Each robot arm needs two of these, 600 a year, as anchors to which a nylon cable tie, 4.8 mm wide, draws the internal harness. Both stand in plain Ø6.4 holes through cast aluminium walls, and heights count from the wall's inner face. In the elbow the wall is 9 mm thick and the tie sits 33 mm up. In the fork it is 14 mm thick, the hole's outer 2 mm must stay empty, and the tie sits 30 mm up. The harness twists and pulls as the joints move; allow 50 N sideways at the tie. There is no room for a tool beside the posts once the harness is in.

One post can serve both places, because 9 + 33 and 12 + 30 both put the tie 42 mm from the foot. I turn it from 6.35 mm bar in 303 stainless, which cuts freely and needs no coating. The bar's own surface goes into the Ø6.4 hole with 0.05 mm of play for retaining compound, so there is no thread to cut and no screw to reach later.

A smooth post would let the tie creep along it as the harness twists. A waist, 6 mm wide and Ø4.5, is centred at 42 mm and traps the 4.8 mm strap. The post is 50 mm long, which leaves a 5 mm head above the waist. The tie draws the harness against the waist's two outer edges while it twists, and sharp edges could cut into the leads. Both edges therefore have a 0.5 mm radius; of the 0.9 mm shoulders, 0.4 mm stays straight to hold the strap.

In the elbow the pull bends the post most at the wall: 50 × 33 / (π × 6.35³ / 32) = 66 MPa, well within what 303 bears. The top edge has a 1 mm chamfer.

The part in FreeCAD (millimetres):

```python
"""Tie post. Its waist keeps the tie from walking."""

import FreeCAD as App
import Part
from FreeCAD import Vector

LEAD_IN = 0.5
TIE_POST = (6.35, 50)
POST_WAIST = (4.5, 42, 6)
WAIST_EDGE = 0.5  # radius of the waist's outer edges, which the harness is drawn against


def half_section(points):
    """The section of a round piece: (r, z), with a chamfer as a third figure, or a radius if that is negative."""
    corners = [Vector(p[0], 0, p[1]) for p in points]
    edges = []
    last = corners[-1]  # the section starts and ends with plain corners on the axis
    for i, p in enumerate(points):
        corner = corners[i]
        if len(p) == 2:
            edges.append(Part.LineSegment(last, corner).toShape())
            last = corner
            continue
        size = abs(p[2])
        start = corner + (corners[i - 1] - corner).normalize() * size
        end = corner + (corners[i + 1] - corner).normalize() * size
        edges.append(Part.LineSegment(last, start).toShape())
        if p[2] > 0:
            edges.append(Part.LineSegment(start, end).toShape())
        else:
            # the corners are square, so the arc's centre is opposite the corner
            centre = start + end - corner
            middle = centre + (corner - centre).normalize() * size
            edges.append(Part.Arc(start, middle, end).toShape())
        last = end
    return Part.Face(Part.Wire(edges))


POST_R, WAIST_ENDS = TIE_POST[0] / 2, [POST_WAIST[1] + side * POST_WAIST[2] / 2 for side in (-1, 1)]
POST_PROFILE = [
    (0, 0),
    (POST_R, 0, LEAD_IN),
    (POST_R, WAIST_ENDS[0], -WAIST_EDGE),
    (POST_WAIST[0] / 2, WAIST_ENDS[0]),
    (POST_WAIST[0] / 2, WAIST_ENDS[1]),
    (POST_R, WAIST_ENDS[1], -WAIST_EDGE),
    (POST_R, TIE_POST[1], 1),
    (0, TIE_POST[1]),
]

post = half_section(POST_PROFILE).revolve(Vector(0, 0, 0), Vector(0, 0, 1), 360)

result = post
Part.show(result)
```
